The solenoid of a small gas valve needs a former for its wire.

- Winding: 2,300 turns of 0.25 mm copper wire at a fill of 0.6. It takes about 10 W at 24 V DC, continuously.
- Through the middle: a steel tube, continued by a steel stop, 12.6 mm outside over the full height.
- Above and below: the two legs of a bent steel yoke, nominally 35.5 mm apart, with 12.9 mm holes on the same axis. Allow 0.6 mm for the scatter of the bends. The former slides in sideways.
- Behind: the yoke's back, 15.5 mm from the axis.
- Sides: the finished coil is 32 mm wide, and at least 2 mm of resin must cover the former on each side.
- After winding, the wire ends are soldered to terminals close beside it. Hot resin is then cast round everything under pressure.
- It must insulate the wire from yoke and tube.
- 3,000 pieces a year.

The wire decides the size: 2,300 × 0.0491 mm² / 0.6 = 188 mm² of winding room. A barrel of 15.7 mm and cheeks of 27.4 mm give 5.85 mm of depth over a length of 32 mm at the barrel and 32.5 mm at the rim, which just holds it. The cheeks leave 2.3 mm for resin on each side.

Overall height is 34.9 mm, so the bobbin still enters a yoke that is bent 0.6 mm too tight.

It is moulded in bakelite, a thermoset that does not melt beside the soldering or in the hot resin, and that insulates.

Walls are nearly even, 1.2 to 1.45 mm. The cheeks thin from 1.45 mm at the root to 1.2 mm at the rim, which is draft for mould halves that part sideways. The bore is 12.9 mm in the middle and 13.3 mm at both ends, so two core pins can draw out in opposite directions. The tube keeps 0.15 mm a side at the narrowest point. Radii of 0.5 mm join barrel and cheeks.

CAD program (CadQuery, mm):

```python
"""Bobbin."""

import cadquery as cq

ROOT_R = 0.5
CORE_HOLE, BOBBIN_MOUTH = 12.9, 13.3
YOKE_T = 3
YOKE_H = 41.5
BOBBIN_D, BARREL_D, CHEEK, CHEEK_RIM = 27.4, 15.7, 1.45, 1.2
BOBBIN_H = YOKE_H - 2 * YOKE_T - 0.6  # room for the scatter of two bends

# The half section, from (diameter, z) corners
half_section = [
    (BOBBIN_MOUTH, 0),
    (BOBBIN_D, 0),
    (BOBBIN_D, CHEEK_RIM),
    (BARREL_D, CHEEK),
    (BARREL_D, BOBBIN_H - CHEEK),
    (BOBBIN_D, BOBBIN_H - CHEEK_RIM),
    (BOBBIN_D, BOBBIN_H),
    (BOBBIN_MOUTH, BOBBIN_H),
    (CORE_HOLE, BOBBIN_H / 2),
]

bobbin = (
    cq.Workplane("XZ")
    .polyline([(d / 2, z) for d, z in half_section])
    .close()
    .revolve(360, (0, 0), (0, 1))
)

# Roots of the winding room, where the cheeks meet the barrel
bobbin = (
    bobbin.edges("%CIRCLE")
    .edges(cq.selectors.RadiusNthSelector(2))
    .fillet(ROOT_R)
)

result = bobbin
```
